On the output shaft of a 110 rpm gear motor, this pinion turns the wheel of a robotic mower. It meshes with a 43-tooth spur gear of module 1.25 and 20 degrees at a centre distance of 37.5 mm. From the gearbox's face, the gear's teeth span 8.5 to 18.5 mm. The shaft is 8 mm thick and 20 mm long, with a flat that leaves 7 mm over its last 12.5 mm. Screw heads stand up to 6.4 mm from that face, 11.2 mm and more from the axis. The pinion passes 1.5 N m in steady work and 2.8 N m when a wheel stalls, inside a closed housing. 60,000 are needed a year.

The centre distance leaves 2 x 37.5 / 1.25 - 43 = 17 teeth, about the fewest that 20-degree teeth allow without marked undercut.

At 2.8 N m the tooth force is 2,800 / 10.6 = 264 N. Over the 10 mm of shared face, with a form factor of 0.30, the root sees 264 / (10 x 1.25 x 0.30) = 70 MPa, which sintered steel bears well. Pressing also gives the teeth and the D-shaped bore in one stroke, with no key to cut, and pays at 60,000 a year.

The pinion is 12 mm wide, 1 mm more than the gear at each end, so small errors along the shaft cost no contact. It stops on the end of the flat, at 7.5 mm, which clears the screw heads by 1.1 mm. The bore is 0.08 mm over the shaft, a slip fit for retaining compound, with a small lead-in at both ends. About 5 mm of metal remains between bore and tooth root.

CAD program (CadQuery, mm):

```python
"""Drive pinion. Its end toward the gearbox lies on z = 0, which is 7.5 mm from the gearbox's face."""

import math
import cadquery as cq

MODULE = 1.25
PINION_TEETH = 17
PINION_W = 12


def tan(degrees):
    return math.tan(math.radians(degrees))


def polar(radius, degrees):
    return radius * math.cos(math.radians(degrees)), radius * math.sin(math.radians(degrees))


def d_shape(diameter, over_flat, z=0):
    """A round with one flat, toward +x."""
    r = diameter / 2
    x = over_flat - r
    y = math.sqrt(r * r - x * x)
    return cq.Workplane("XY", origin=(0, 0, z)).moveTo(x, y).threePointArc((-r, 0), (x, -y)).close()


def drafted(shape, z0, z1, by, draft):
    """An outline that is given as a function of its growth, drawn from z0 to z1 with draft."""
    ends = [shape(by, z0), shape(by - abs(z1 - z0) * tan(draft), z1)]
    return cq.Workplane(obj=cq.Solid.makeLoft([end.val() for end in ends], True))


GM_SHAFT = 8  # shaft diameter
GM_FLAT = 7  # shaft thickness at the flat


def pinion_bore(by=0, z=0):
    """A slip fit, set with retaining compound."""
    return d_shape(GM_SHAFT + 0.08 + 2 * by, GM_FLAT + 0.08 + 2 * by, z)


def gear_shape(module, teeth, backlash):
    """Involute teeth, 20 degrees, the first of them along +x."""
    pitch = module * teeth / 2
    base, tip, root = pitch * math.cos(math.radians(20)), pitch + module, pitch - 1.25 * module

    def involute(r):
        angle = math.acos(base / r)
        return math.degrees(math.tan(angle) - angle)

    def half(r):
        return math.degrees((math.pi * module / 2 - backlash) / 2 / pitch) + involute(pitch) - involute(r)

    outline = cq.Workplane("XY")
    for k in range(teeth):
        a, b = 360 * k / teeth, 360 * (k + 1) / teeth
        up, down = ([polar(r, a + s * half(r)) for r in (base, (base + tip) / 2, tip)] for s in (-1, 1))
        outline = outline.lineTo(*up[0]) if k else outline.moveTo(*up[0])
        outline = (
            outline.threePointArc(up[1], up[2])
            .lineTo(*down[2])
            .threePointArc(down[1], down[0])
            .lineTo(*polar(root, a + half(base)))
            .lineTo(*polar(root, b - half(base)))
        )
    return outline.close()


gear = gear_shape(MODULE, PINION_TEETH, 0.1).extrude(PINION_W).cut(pinion_bore().extrude(PINION_W))
for z, way in ((0, 1), (PINION_W, -1)):  # lead-ins
    gear = gear.cut(drafted(pinion_bore, z, z + 0.35 * way, 0.55, 45))

result = gear
```
